- This part surrounds the wound stator of a servo motor, passes on its torque and sheds its heat, about 60 W from the copper alone.
- Datum: front end face; distances run rearward. The rear neighbour's face lies at 94 mm.
- Both end neighbours have spigots for a 74 H7 bore, 4 mm long, with O-rings.
- Stator stack: steel, 74.09 mm outside, from 26.5 to 84.5 mm. Four lengthwise grooves of 1 mm radius lie in its rim, on the diagonals.
- Four M4 tie screws run through at (-21.5, 35.5) mm from the axis, seen from the front with x to the right and y up, and every 90 degrees.
- M6 screw heads, 10 mm across, sit on the diagonals at 45 mm radius and must be reached from behind.
- Outer limit: 80 mm square.
- Torque 7.1 N m, from cold to 90 °C; splashed coolant.
- 20,000 a year.

Everything outside the bore can keep one section over 94 mm, so an extrusion in 6063-T6 gives fins and screw holes without draft. It is sawn, faced and bored.

The corners are cut back to a 79 mm circle, which leaves 0.5 mm beside the M6 heads. Grooves 2.4 mm wide deepen from 1 to 6.5 mm toward the corners, following the round bore, and keep at least 2.1 mm of wall. Over a tie screw the groove is only 1 mm deep.

The bore is extruded at 73 mm and opened to 74 mm from the rear, up to a shoulder that stops the stack at 26.5 mm. The stator is shrunk in. Aluminium outgrows steel by 74 × 11e-6 × 70 = 0.06 mm at 90 °C, so of 0.09 mm interference only 0.03 mm remains, and the H7 tolerance may take that. The wall is therefore staked into the stack's four grooves and over its last sheet.

The part in build123d (millimetres):

```python
"""Stator housing. Behind the stack its wall is staked into the four weld grooves and over the last sheet, so that the stator stays put when hot.

The front end face lies on z = 0 and the rear is toward -z. HOUSING_Z, PLATE_Z, STACK_Z and STACK_END_Z count from the motor's mounting face, 8 mm in front of that face.
"""

import functools
import math
from build123d import *

FRAME = 80
FLANGE_T = 8
STATOR_HOUSING_L = 94
HOUSING_Z = -FLANGE_T
PLATE_Z = HOUSING_Z - STATOR_HOUSING_L
FACE_W = 52
ROOT_D = 79  # the corners are cut back to this circle
FIN_R = 0.4
GROOVE_W = 2.4
GROOVE_FIRST = 7.4
GROOVE_PITCH = 4.7
GROOVE_DEPTHS = (1, 2.2, 4, 6.5)
SHALLOW_GROOVE = 1  # over a tie screw, and in the corner walls
WALL_GROOVES = (32.5, 37)
EXTRUDED_BORE = 73
TIE_AT = (-21.5, 35.5)
TIE_HOLE = 4.5
LEAD_IN = 0.5
REGISTER_D = 74  # H7
REGISTER_L = 4
SHEET = 0.5
SHEETS = 116
STACK_L = SHEETS * SHEET
STACK_Z = -34.5
STACK_END_Z = STACK_Z - STACK_L
STATOR_D = REGISTER_D + 0.09  # shrink fit; 0.03 is left when the housing is at 90 C
WELD_GROOVE_D = 2
WELD_GROOVES = 4
STAKE_L = 2  # of the housing's metal in each groove
STAKE_HEAD = 0.5
STAKE_DENT = (3, 0.7, 2.7)  # width, depth, length
UP = (Align.CENTER, Align.CENTER, Align.MIN)
DOWN = (Align.CENTER, Align.CENTER, Align.MAX)


def polar(radius, degrees):
    return radius * math.cos(math.radians(degrees)), radius * math.sin(math.radians(degrees))


def turned(point, degrees):
    c, s = polar(1, degrees)
    return point[0] * c - point[1] * s, point[0] * s + point[1] * c


def pinwheel(point):
    return [turned(point, 90 * k) for k in range(4)]


def ring_of(count, radius, start=0):
    return [polar(radius, start + 360 / count * k) for k in range(count)]


def at_height(points, z):
    return [(x, y, z) for x, y in points]


def outline(points, plane=Plane.XY):
    """A closed polygon; a point's third number is the radius of that corner."""
    with BuildSketch(plane) as sketch:
        with BuildLine():
            Polyline(*[p[:2] for p in points], close=True)
        make_face()
        for x, y, radius in (p for p in points if len(p) > 2):
            fillet(sketch.vertices().sort_by_distance((x, y, 0))[0], radius)
    return sketch.sketch


def half_section(points):
    return outline(points, Plane.XZ)


def inside_of(contour):
    """What a boring bar takes out along a contour of (radius, z)."""
    return half_section([*contour, (0, contour[-1][1]), (0, contour[0][1])])


def bore_mouth(d, face, way):
    """The chamfered start of a bore in a face that looks along way."""
    return [(d / 2 + 2 * LEAD_IN, face + way * LEAD_IN), (d / 2, face - way * LEAD_IN)]


@functools.cache
def housing_section():
    half = FRAME / 2
    with BuildSketch() as section:
        Rectangle(FRAME, FACE_W)
        Rectangle(FACE_W, FRAME)
        Circle(ROOT_D / 2)
        with PolarLocations(0, 4):
            for side in (-1, 1):
                for k, depth in enumerate(GROOVE_DEPTHS):
                    x = side * (GROOVE_FIRST + k * GROOVE_PITCH)
                    over_tie = abs(x - TIE_AT[0]) < GROOVE_W
                    with Locations((x, half)):
                        Rectangle(GROOVE_W, 2 * (SHALLOW_GROOVE if over_tie else depth), mode=Mode.SUBTRACT)
                with Locations(*[(side * FACE_W / 2, y) for y in WALL_GROOVES]):
                    Rectangle(2 * SHALLOW_GROOVE, GROOVE_W - 0.4, mode=Mode.SUBTRACT)
        fillet(section.vertices(), FIN_R)
        Circle(EXTRUDED_BORE / 2, mode=Mode.SUBTRACT)
        with Locations(*pinwheel(TIE_AT)):
            Circle(TIE_HOLE / 2, mode=Mode.SUBTRACT)
    return section.sketch


def housing_bore(face, way, depth):
    """A register or the stator's seat, bored that deep into an end face."""
    return [*bore_mouth(REGISTER_D, face, way), (REGISTER_D / 2, face - way * depth), (EXTRUDED_BORE / 2 - LEAD_IN, face - way * depth)]


REGISTER_DEPTH = REGISTER_L + 1
STATOR_SEAT_DEPTH = STACK_Z - PLATE_Z


def housing(length, rear_depth):
    with BuildPart() as tube:
        extrude(housing_section(), amount=-length)
        revolve(inside_of(housing_bore(0, 1, REGISTER_DEPTH)), Axis.Z, mode=Mode.SUBTRACT)
        revolve(inside_of(housing_bore(-length, -1, rear_depth)), Axis.Z, mode=Mode.SUBTRACT)
    return tube.part


WELD_GROOVES_AT = ring_of(WELD_GROOVES, STATOR_D / 2 + 0.3, 45)

wall, face = REGISTER_D / 2, STACK_END_Z - HOUSING_Z
(width, depth, length), back = STAKE_DENT, face - STAKE_HEAD
with BuildPart() as staked:
    add(housing(STATOR_HOUSING_L, STATOR_SEAT_DEPTH))
    dent = extrude(half_section([(wall - depth, back), (wall + depth, back), (wall - depth, back - 2 * length)]), amount=width / 2, both=True, mode=Mode.PRIVATE)
    with PolarLocations(0, WELD_GROOVES, 45):
        add(dent, mode=Mode.SUBTRACT)
        with Locations((wall, 0, face)):
            Box(2 * depth, width, STAKE_HEAD, align=DOWN)
    with Locations(*at_height(WELD_GROOVES_AT, face)):
        Cylinder(WELD_GROOVE_D / 2, STAKE_L, align=UP)

result = staked.part
```
